- Job: a cross web that ties a robot chassis's main beam to its corner wall and holds up the deck's edge.
- Datum: x from the robot's middle, z from the floor.
- Neighbours: beam face at x = 229; corner wall at x = 363; floor plate 6 mm thick with its top at z = 170; deck underside at z = 314.
- A rail along the beam fills x = 223 to 273, z = 299 to 314.
- Leads with their plugs on cross the web from x = 256 to 340, z = 215 to 242.
- Load: up to 1.6 kN down from the deck.
- Indoors, 5 to 40 °C.
- 1,200 a year.

The web has to fill the cell between beam, wall, floor plate and deck, yet let a band of leads through. I cut it from 6 mm S355 by laser. It is flat, so nothing needs bending.

A notch clears the rail by 2 mm beyond its edge. One tab, 30 mm wide and 5 mm deep, drops into the floor plate and places the web for welding.

The window is 110 × 80 mm, which leaves room round the leads for plugs and an edge trim. Its corners have a 15 mm radius. It leaves 36 mm of web below and only 13 mm under the rail. The deck presses on the strip above the window, which has to carry the load to the window's ends. I take it as hinged there, with the whole load at the notch's edge, 34 mm from one end and 76 mm from the other: 1,600 N × 34 mm × 76 mm / 110 mm = 37,600 N mm. Over the 169 mm³ of the 13 mm neck that makes 222 MPa. S355 yields at 355 MPa, so the neck holds with a factor of 1.6. For what passes on between wall and beam, I let the lower strip take all the shear: 1,600 N × 55 mm / 1,296 mm³ = 68 MPa. That is low for S355.

The model, in build123d:

```python
"""Outrigger, drawn flat: y is the height over the floor, and z runs through the web's thickness."""

from build123d import *

BASE_H = 322
CORE_X = 368
BAY_Z = 170
DECK_T = 8
DECK_Z = BASE_H - DECK_T
WEB_T, BEAM_X, TAB = 6, 226, 30
PILLAR_T = 5
OUTRIGGER_TAB = 270
WAY = (110, 80, 15)
WAY_Z = 246
OUTRIGGER_WAY = 296
RAIL_W = 50
RAIL_T = 15
RAIL_X = BEAM_X - WEB_T / 2 + RAIL_W / 2
CUT = Mode.SUBTRACT


def windows(w, h, r, places):
    with Locations(*places):
        RectangleRounded(w, h, r, mode=CUT)


def rounded(*corners):
    """A polygon; a corner's third number is its radius."""
    with BuildSketch() as sketch:
        Polygon(*[c[:2] for c in corners], align=None)
        for x, y, r in (c for c in corners if len(c) == 3):
            fillet(sketch.vertices().sort_by_distance((x, y, 0))[0], r)
    return sketch.sketch


def tabs(places, z, way=-1):
    with Locations(*[(x, z + way * 2.5) for x in places]):
        Rectangle(TAB, 5)


x0, x1, step = BEAM_X + WEB_T / 2, CORE_X - PILLAR_T, RAIL_X + RAIL_W / 2 + 2
with BuildPart() as part:
    with BuildSketch():
        add(rounded((x0, BAY_Z), (x1, BAY_Z), (x1, DECK_Z), (step, DECK_Z), (step, DECK_Z - RAIL_T), (x0, DECK_Z - RAIL_T)))
        tabs([OUTRIGGER_TAB], BAY_Z)
        windows(*WAY, [(OUTRIGGER_WAY, WAY_Z)])
    extrude(amount=WEB_T)

result = part.part
```
